Two folding blades meet the drive of a quadcopter's rotor in this hub. Take the top of the drive's neck as zero. The neck ends in a key 4.2 mm across with two flats 3.4 mm apart, 2.7 mm long, and has a pilot hole for a central 1.4 × 10 mm screw. The blades have eyes 8.4 mm across and 2.8 mm thick with 3.2 mm bores, and must swing freely 8.3 mm either side of the axis. A cap of 26 × 9.4 mm closes the rotor; the screw draws it down on the hub, and its underside has two holes, 3.15 mm wide and 1.2 mm deep, over the blades' pivots. At 6,270 rpm each blade pulls outward with about 13 N; the rotor lifts 0.75 N and takes 11.2 mN m. Four per aircraft: 400,000 a year.

If the screw clamped the blades, they could not swing. So a central post, 5.6 mm across, rises 3 mm above the plate and takes the cap's pressure. The 2.8 mm eyes keep 0.2 mm of play.

Each blade turns on a moulded 3 mm pin, which reaches 1 mm into the cap and is held at both ends. Even if the plate alone held it, 13 N at 1.5 mm would bend it with only 7 MPa, so ABS will do and no steel pins are needed.

The plate matches the cap's 26 × 9.4 mm and is 1.4 mm thick. A 1.2 mm web on each side of the post carries the cap across its full width, so it cannot rock sideways.

Below the plate, a 6.4 mm boss holds the socket for the key, 0.1 mm larger than the key each way. Its flats take the torque, so the screw is not loosened by the drive. The hub is injection moulded and parted under the plate.

The model, in build123d:

```python
"""Hub."""

import math
from typing import NamedTuple
from build123d import *

FINE_DRAFT = 0.6  # ribs, bosses and bores


class Screw(NamedTuple):
    d: float
    head: float
    head_h: float
    pilot: float
    clear: float
    recess: float
    boss: float


SMALL = Screw(1.4, 2.7, 1.16, 1.1, 1.6, 3.1, 3.2)
KEY_D = 4.2
KEY_FLATS = 3.4
KEY_H = 2.6
HUB_W = 9.4
HUB_R = 3.6
BLADE_PIVOT = 8.3
HUB_T = 1.4
HUB_GAP = 3
HUB_WEB = 1.2
HUB_POST_D = 5.6
HUB_SOCKET_D = 6.4
PIN_D = 3
PIN_IN = 1


def lean(height, draft):
    return abs(height) * math.tan(math.radians(draft))


def rect(x0, x1, y0, y1):
    return [(x0, y0), (x1, y0), (x1, y1), (x0, y1)]


def outline(points, z, inset=0.0):
    """A closed polygon at height z, with every side moved inward by inset."""
    corners = [Vector(x, y, z) for x, y in points]
    turn = math.copysign(1, sum(a.cross(b).Z for a, b in zip(corners, corners[1:] + corners[:1])))
    normals = [Vector(0, 0, turn).cross(b - a).normalized() for a, b in zip(corners, corners[1:] + corners[:1])]
    return Wire.make_polygon([p + (m + n) * (inset / (1 + m.dot(n))) for p, m, n in zip(corners, normals[-1:] + normals, normals)])


def block(points, root, tip, draft=FINE_DRAFT, inset=0.0):
    """A prism that has its size at height root, and narrows toward height tip."""
    return Solid.make_loft([outline(points, root, inset), outline(points, tip, inset + lean(tip - root, draft))], ruled=True)


def turned(profile, at=(0, 0)):
    """A solid of revolution about the upright through at, from (radius, height) points."""
    return Solid.revolve(Face(Wire.make_polygon([(r, 0, z) for r, z in profile])), 360, Axis.Z).translate((*at, 0))


def peg(at, d, root, tip, draft=FINE_DRAFT):
    """A round boss or core pin that has its size at height root, and narrows toward height tip."""
    return turned([(0, root), (d / 2, root), (d / 2 - lean(tip - root, draft), tip), (0, tip)], at)


def bore(at, d, mouth, floor, lead=0.25):
    """A straight hole with a lead-in at its mouth."""
    way = math.copysign(1, floor - mouth)
    return turned([(0, mouth), (d / 2 + lead, mouth), (d / 2, mouth + way * lead), (d / 2, floor), (0, floor)], at)


def flatted(at, d, flats, root, tip, draft=FINE_DRAFT):
    """A peg with two flats, which face +y and -y."""
    return (peg((0, 0), d, root, tip, draft) & block(rect(-d, d, -flats / 2, flats / 2), root, tip, draft)).translate((*at, 0))


PINS = [(BLADE_PIVOT, 0), (-BLADE_PIVOT, 0)]


def hub_socket():
    return flatted((0, 0), KEY_D + 0.1, KEY_FLATS + 0.1, -KEY_H, 0)


post = HUB_T + HUB_GAP
with BuildPart() as hub:
    with BuildSketch():
        RectangleRounded(2 * BLADE_PIVOT + HUB_W, HUB_W, HUB_R)
    extrude(amount=HUB_T)
    add([peg((0, 0), HUB_POST_D, 0, post), block(rect(-HUB_WEB / 2, HUB_WEB / 2, -HUB_W / 2, HUB_W / 2), HUB_T, post), peg((0, 0), HUB_SOCKET_D, 0, -KEY_H)])
    add([turned([(0, 0), (PIN_D / 2, 0), (PIN_D / 2 - 0.04, post + PIN_IN - 0.3), (PIN_D / 2 - 0.3, post + PIN_IN), (0, post + PIN_IN)], at) for at in PINS])
    add([hub_socket(), bore((0, 0), SMALL.clear, post, 0)], mode=Mode.SUBTRACT)

result = hub.part
```
